Between a robot's forearm and its wrist sits a case that holds two motors and houses their first gear pairs, in oil.

Datum: the forearm joint, x = 0, on the forearm's axis; x ahead. Points are (y, z).

- Forearm: M5 screws at (-128, -14), (-128, 18), (-63, ±61); fixed 4 mm dowels at (-128, 2), (-48, 2). A straight driver must reach these screws past the finished wrist, which covers y -114 to -52, z ±55.
- Wrist, at x = 31: M5 threads at (-61, 48), (-88, 48), (-61, -43), (-88, -43); fixed 4 mm dowels at (-74, 48), (-74, -45).
- Motors behind x = 0, at (-94.3, 30.5) and (-94.3, -27.2): spigot 40 x 3, M4 on a 63 mm circle, pinions 15.6 across. Each flange has an O-ring on a 49 mm circle, and the screws go in with thread locker.
- Wheels 22.8 across at (-79, 21), (-82, -14), with nuts that reach 21 mm back from the wrist face.
- Bearing retainers on the wrist face, under the wheels: ears of 4.5 mm radius at (-94.2, 7.3), (-63.8, 34.7), (-101.3, -7), (-62.7, -21), 9.2 mm high with their screw heads.
- Bending 250 N m.
- 3,000 a year.

Only 31 mm lies between the joints, and gears and motor seats fill most of it. The case is therefore cast as a solid A356 block and milled from both faces. Gravity casting in a steel mould gives the outside, which blends the forearm's outline into the wrist's; pressure die casting would leave so thick a block porous.

From the front, one gear room of 50 x 78 mm takes all four gears. It is 23 mm deep, 2 mm more than the wheels need, and leaves an 8 mm wall for the motors. Two of their screw holes break through it into the oil, outside the O-rings, and thread locker seals them. The lower pinion clears its side by 1.5 mm, and the lower retainer's ears clear theirs by 1.2 mm.

The forearm screws clamp a 10 mm flange outside the wrist's outline; a recess at the far edge lets the driver in. The wrist screws go in from the rear, sunk 11 mm, so the wrist and motors are joined on the bench first. Across their narrow spread of 27 mm, 250 N m pulls each by up to 4.6 kN, well under half of what an M5 of class 12.9 is tightened to.

All four dowel holes are reamed to 4.02 mm, so that the case slides onto both neighbours' dowels.

CAD program (build123d, mm):

```python
"""Gear case. The brief's x = 0 is x = 519 here; y and z are the same."""

import math
from bisect import bisect
from collections import namedtuple
from functools import cache
from itertools import accumulate
from build123d import *

Flat = namedtuple("Flat", "place length width stock")  # a machined face, and the metal that stood on it
Seat = namedtuple("Seat", "place steps lead", defaults=(0.5,))  # a bore in steps of (diameter, depth), with a lead-in
Spigot = namedtuple("Spigot", "place d outer height lead", defaults=(0.5,))  # a pilot that is left standing below its place
Pocket = namedtuple("Pocket", "place length width radius depth")
Holes = namedtuple("Holes", "places d depth kind head pitch", defaults=("through", None, None))  # head: (diameter, height) cleared above
Gear = namedtuple("Gear", "module teeth start end")
Motor = namedtuple("Motor", "flange spigot circle screw plate shaft reach key stator brake encoder cap plug seal")
WAYS = {"+x": Rot(0, 90, 90), "-x": Rot(0, -90, -90), "+y": Rot(-90, 0, 0), "-y": Rot(90, 0, 0), "+z": Rot(0, 0, 0), "-z": Rot(180, 0, 0)}


def at(way, x=0, y=0, z=0):
    """A place that looks along an axis. Its own x is the link's x, or lies along y on the faces that look along x."""
    return Pos(x, y, z) * WAYS[way]


def polar(radius, angle):
    return radius * math.cos(math.radians(angle)), radius * math.sin(math.radians(angle))


def ring(place, count, circle, start=0, step=None):
    """Places on a bolt circle."""
    return [place * Pos(*polar(circle / 2, start + k * (step or 360 / count))) for k in range(count)]


DRAFT = 1.5
STOCK = 3
TIGHT = 0.02
DOWEL, DOWEL_LENGTH = 4, 10
DOWEL_SLIDING = 4.02  # the reamer for a piece that slides onto two dowels
CLEAR = {3: 3.4, 4: 4.5, 5: 5.5, 6: 6.6, 8: 9, 10: 11, 12: 13.5, 16: 18}
COARSE, FINE = {3: 0.5, 4: 0.7, 5: 0.8, 6: 1, 8: 1.25, 10: 1.5, 12: 1.75}, {10: 1, 12: 1, 16: 1.5, 32: 1.5}  # pitches of screws, and of plugs and fittings
PITCH = COARSE | FINE  # as the shop taps them, unless a hole names its pitch
SMALL = Motor(flange=55, spigot=40, circle=63, screw=4, plate=5, shaft=8, reach=25, key=2, stator=80, brake=26, encoder=18, cap=30, plug=0, seal=49)
MOTOR_PILOT = 3


def dowel_holes(places, d=DOWEL - TIGHT):
    return Holes(places, d, DOWEL_LENGTH / 2 + 0.5, "ream")


def motor_screws(motor, place, height=0):
    return ring(place * Pos(0, 0, -height) * WAYS["-z"], 4, motor.circle, 45)


def motor_seat(motor, place, *steps):
    return Seat(place * WAYS["-z"], [(motor.spigot, MOTOR_PILOT + 0.5), *steps])


SPUR_PINION, SPUR_WHEEL = Gear(0.6, 24, 6, 16), Gear(0.6, 36, 7, 15)
SPUR_CENTRES = SPUR_PINION.module * (SPUR_PINION.teeth + SPUR_WHEEL.teeth) / 2
SPUR_ROOM, MOTOR_WALL = 23, 8


def wrist_motor(shaft, angle):
    """The motor's place beside the shaft of its wheel."""
    return shaft * Pos(*polar(SPUR_CENTRES, angle), SPUR_ROOM + MOTOR_WALL) * WAYS["-z"]


NOSE = 519
WRIST_REAR = 550
NOSE_ROWS = [(NOSE - STOCK, -134, -41, -67, 67, 4.2, 5), (530, -132, -41.5, -66, 66, 4, 5), (542, -124, -44, -61, 61, 3.5, 5), (WRIST_REAR + STOCK, -110, -47, -54, 54, 3, 5)]
J5_SHAFT, J6_SHAFT = at("-x", WRIST_REAR, -79, 21), at("-x", WRIST_REAR, -82, -14)
J5_MOTOR_ANGLE, J6_MOTOR_ANGLE = 32, -47
NOSE_SCREWS, WRIST_SCREWS = [(-128, -14), (-128, 18), (-63, -61), (-63, 61)], [(-61, 48), (-88, 48), (-61, -43), (-88, -43)]
NOSE_DOWELS, WRIST_DOWELS = [(-128, 2), (-48, 2)], [(-74, 48), (-74, -45)]
NOSE_CUTS = {
    "rear face": Flat(at("-x", NOSE, -90), 100, 140, STOCK),
    "J5 motor seat": motor_seat(SMALL, wrist_motor(J5_SHAFT, J5_MOTOR_ANGLE), (20, MOTOR_WALL + 4)),
    "J6 motor seat": motor_seat(SMALL, wrist_motor(J6_SHAFT, J6_MOTOR_ANGLE), (20, MOTOR_WALL + 4)),
    "motor threads": Holes(motor_screws(SMALL, wrist_motor(J5_SHAFT, J5_MOTOR_ANGLE)) + motor_screws(SMALL, wrist_motor(J6_SHAFT, J6_MOTOR_ANGLE)), 4, 8.5, "tap"),
    "wrist screw holes": Holes([at("-x", WRIST_REAR - 20, *p) for p in WRIST_SCREWS], CLEAR[5], 20, head=(9, WRIST_REAR - 20 - NOSE)),
    "front face": Flat(at("+x", WRIST_REAR, -80), 90, 130, STOCK),
    "gear room": Pocket(at("+x", WRIST_REAR, -82, 2.5), 50, 78, 6.5, SPUR_ROOM),
    "dowel holes": dowel_holes([at("-x", NOSE, *p) for p in NOSE_DOWELS] + [at("+x", WRIST_REAR, *p) for p in WRIST_DOWELS], DOWEL_SLIDING),
    "screw recess": Pocket(at("+x", WRIST_REAR - 4, -133.3, 2), 20, 42, 4.5, WRIST_REAR - NOSE - 14),
    "forearm screw holes": Holes([at("+x", NOSE + 10, *p) for p in NOSE_SCREWS], CLEAR[5], 10, head=(9, WRIST_REAR - NOSE - 10)),
}


def section(x, y0, y1, z0, z1, n0, n1):
    """The outline across X at x. It is widest at z = 0, the parting, and leans in from there by the draft."""
    y, half, edges, count = (y0 + y1) / 2, (y1 - y0) / 2, [], 16
    for high in (z1, z0):
        if abs(high) < 1e-6:
            edges.append(Edge.make_line((x, y1, 0), (x, y0, 0)))
            continue
        lean, fine = math.tan(math.radians(DRAFT)) * abs(high), []
        for k in range(401):
            c, s = polar(1, k * 180 / 400)
            power = 2 / (n1 if c > 0 else n0)
            rise = s ** power if 0 < k < 400 else 0
            fine.append(Vector(x, y + (half - lean * rise) * math.copysign(abs(c) ** power, c), high * rise))
        run = [0, *accumulate((b - a).length for a, b in zip(fine, fine[1:]))]
        marks = [(bisect(run, s := run[-1] * k / count) - 1, s) for k in range(1, count)]
        points = [fine[0], *(fine[i] + (fine[i + 1] - fine[i]) * ((s - run[i]) / (run[i + 1] - run[i])) for i, s in marks), fine[-1]]
        ways = [Vector(0, -lean, way * high).normalized() * (run[-1] / count) for way in (1, -1)]
        edges.append(Edge.make_spline(points, ways, parameters=list(range(count + 1)), scale=False))
    return Wire(edges)


def even(rows):
    """Rows at even steps, on curves that pass through the given ones and never overshoot them."""
    steps = [math.hypot(b[0] - a[0], max(abs(v - u) for u, v in zip(a[1:5], b[1:5]))) for a, b in zip(rows, rows[1:])]
    rates = [[(v - u) / h for u, v in zip(a, b)] for a, b, h in zip(rows, rows[1:], steps)]
    slopes = [rates[0], *([2 * p * q / (p + q) if p * q > 0 else 0 for p, q in zip(a, b)] for a, b in zip(rates, rates[1:])), rates[-1]]
    out, count = [], min(max(round(sum(steps) / 15), 2 * len(rows)), 40)
    for i in range(count):
        s, k = i * sum(steps) / (count - 1), 0
        while k < len(steps) - 1 and s > steps[k]:
            s, k = s - steps[k], k + 1
        t, h = s / steps[k], steps[k]
        out.append([(1 + 2 * t) * (1 - t) ** 2 * a + t * (1 - t) ** 2 * h * p + t * t * (3 - 2 * t) * b + t * t * (t - 1) * h * q for a, b, p, q in zip(rows[k], rows[k + 1], slopes[k], slopes[k + 1])])
    return out


def sculpted(rows, plane=Plane.XY):
    """A smooth solid lofted along the plane's x."""
    return Solid.make_loft([plane * section(*row) for row in even(rows)])


def oblong(x0, x1, y0, y1):
    return [(x0, y0), (x1, y0), (x1, y1), (x0, y1)]


def prism(place, corners, height, radius=0, taper=0, crown=0):
    """An outline with rounded corners, raised from a place with draft; crown rounds its top edge."""
    with BuildPart() as part:
        with BuildSketch() as outline:
            Polygon(*corners, align=None)
            if radius:
                fillet(outline.vertices(), radius)
        extrude(amount=height, dir=(0, 0, 1))
        if taper:
            draft([face for face in part.faces() if abs(face.normal_at().Z) < 0.5], Plane.XY, taper)
        if crown:
            fillet(part.edges().group_by(Axis.Z)[-1], crown)
    return place * part.part


def spun(*points):
    """A solid of revolution about z, from (radius, z) points."""
    with BuildPart() as part:
        with BuildSketch(Plane.XZ):
            Polygon(*[p for p, q in zip(points, points[1:] + points[:1]) if math.dist(p, q) > 1e-6], align=None)
        revolve(axis=Axis.Z)
    return part.part


def tap_pitch(holes):
    return holes.pitch or PITCH[holes.d]


def pilot_depth(holes):
    """How deep the drill goes at its full diameter before a blind thread is tapped or a blind hole reamed."""
    return holes.depth + (2 * tap_pitch(holes) if holes.kind == "tap" else 1)


def pilot_size(holes):
    return round((holes.d - tap_pitch(holes)) * 10 + 0.01) / 10 if "tap" in holes.kind else round(holes.d - 0.2, 1)


def cutter(cut):
    """What a machined feature takes away, about its own place."""
    if isinstance(cut, Flat):
        return prism(Pos(), oblong(-cut.length / 2, cut.length / 2, -cut.width / 2, cut.width / 2), cut.stock + 1, 10)
    if isinstance(cut, Pocket):
        with BuildPart() as pocket:
            with BuildSketch():
                SlotOverall(cut.width, cut.length, rotation=90) if cut.length == 2 * cut.radius else RectangleRounded(cut.length, cut.width, cut.radius)
            extrude(amount=-cut.depth)
        return pocket.part
    if isinstance(cut, Spigot):
        return spun((cut.d / 2 - cut.lead - 0.5, 0.5), (cut.d / 2, -cut.lead), (cut.d / 2, -cut.height), (cut.outer / 2, -cut.height), (cut.outer / 2, 0.5))
    if isinstance(cut, Seat):
        points, top = [(0, 0.5), (cut.steps[0][0] / 2 + cut.lead, 0.5), (cut.steps[0][0] / 2 + cut.lead, 0)], -cut.lead
        for d, depth in cut.steps:
            points, top = points + [(d / 2, top), (d / 2, -depth)], -depth
        return spun(*points, (0, top))
    d, height = cut.head or (cut.d, 0)
    points = [(0, height + 0.5), (d / 2, height + 0.5), (d / 2, 0), (cut.d / 2, 0)]
    if cut.kind in ("tap", "ream"):
        r, deep = pilot_size(cut) / 2, pilot_depth(cut)
        return spun(*points, (cut.d / 2, -cut.depth), (r, -cut.depth), (r, -deep), (0, -deep - r * math.tan(math.radians(20))))
    depth = cut.depth + 0.5 * (cut.kind != "flat")
    return spun(*points, (cut.d / 2, -depth), (0, -depth))


def machine(cuts):
    """Cuts a table of features, in its order, from the part that is being built."""
    for cut in cuts.values():
        tool = cutter(cut)
        with Locations(*(cut.places if isinstance(cut, Holes) else [cut.place])):
            add(tool, mode=Mode.SUBTRACT)


@cache
def gear_case_skin():
    return sculpted(NOSE_ROWS)


with BuildPart() as case:
    add(gear_case_skin())
    machine(NOSE_CUTS)

result = case.part
```
